An emergency stop button must be mounted on the 15 mm thick table of a winding machine. Its threaded neck is too short for that, so it needs a carrier.

All sizes are from the button's axis.

- Button: neck 22 mm across with 16 mm of thread; nut 4 mm thick and 29 mm across its corners. A nose on the neck, 2.8 mm wide, reaches out 12.6 mm and keeps the button from turning. The head is 40 mm across, the collar below it 29 mm.
- Table: a 36 mm hole on the axis, and two M4 threads, 8 mm deep, 28 mm either side. The nose points square to the line through them.
- The button needs a yellow ground that shows all round its head.
- Wire dust and cut ends fall here and must not enter the hole.
- Load: a blow of 250 N from above
- Quantity: 50 a year

The nut needs 4 of the neck's 16 mm of thread, so the button can clamp 12 mm at most, and the table has 15. I therefore clamp it in a thin disc that lies over the table's hole, with the nut down inside the hole.

The disc is 4 mm S235, laser-cut, deburred and powder coated yellow. It leaves 12 mm of thread for the nut. The blow passes from the button's collar to the table just outside the hole, so the plate hardly bends.

At 70 mm across, it shows a yellow ring 15 mm wide round the head and covers the hole by 17 mm all round, which shuts out dust. The two 4.5 mm screw holes lie 28 mm out, clear of the head, so a key reaches the screws with the button fitted.

The centre hole is 22.5 mm with a notch 3.2 mm wide. The notch takes the button's nose, so twisting the head to release it can't turn the button.

The model, in build123d:

```python
"""Stop plate."""

from build123d import *

CLEARANCE = {3: 3.4, 4: 4.5, 5: 5.5, 6: 6.6, 8: 9}
device_hole = 22.5
device_notch = 3.2
device_across = 24.1
stop_plate_d = 70
stop_plate_t = 4
stop_plate_pitch = 56


def grid(dx, dy, at=(0, 0)):
    """The corners of a rectangle; a pair if one side is 0."""
    return [(at[0] + x, at[1] + y) for x in sorted({-dx / 2, dx / 2}) for y in sorted({-dy / 2, dy / 2})]


with BuildPart() as p:
    with BuildSketch():
        Circle(stop_plate_d / 2)
        Circle(device_hole / 2, mode=Mode.SUBTRACT)
        Rectangle(device_notch, device_across - device_hole / 2, align=(Align.CENTER, Align.MIN), mode=Mode.SUBTRACT)
    extrude(amount=-stop_plate_t)
    with Locations(grid(stop_plate_pitch, 0)):
        Hole(CLEARANCE[4] / 2)

result = p.part
```
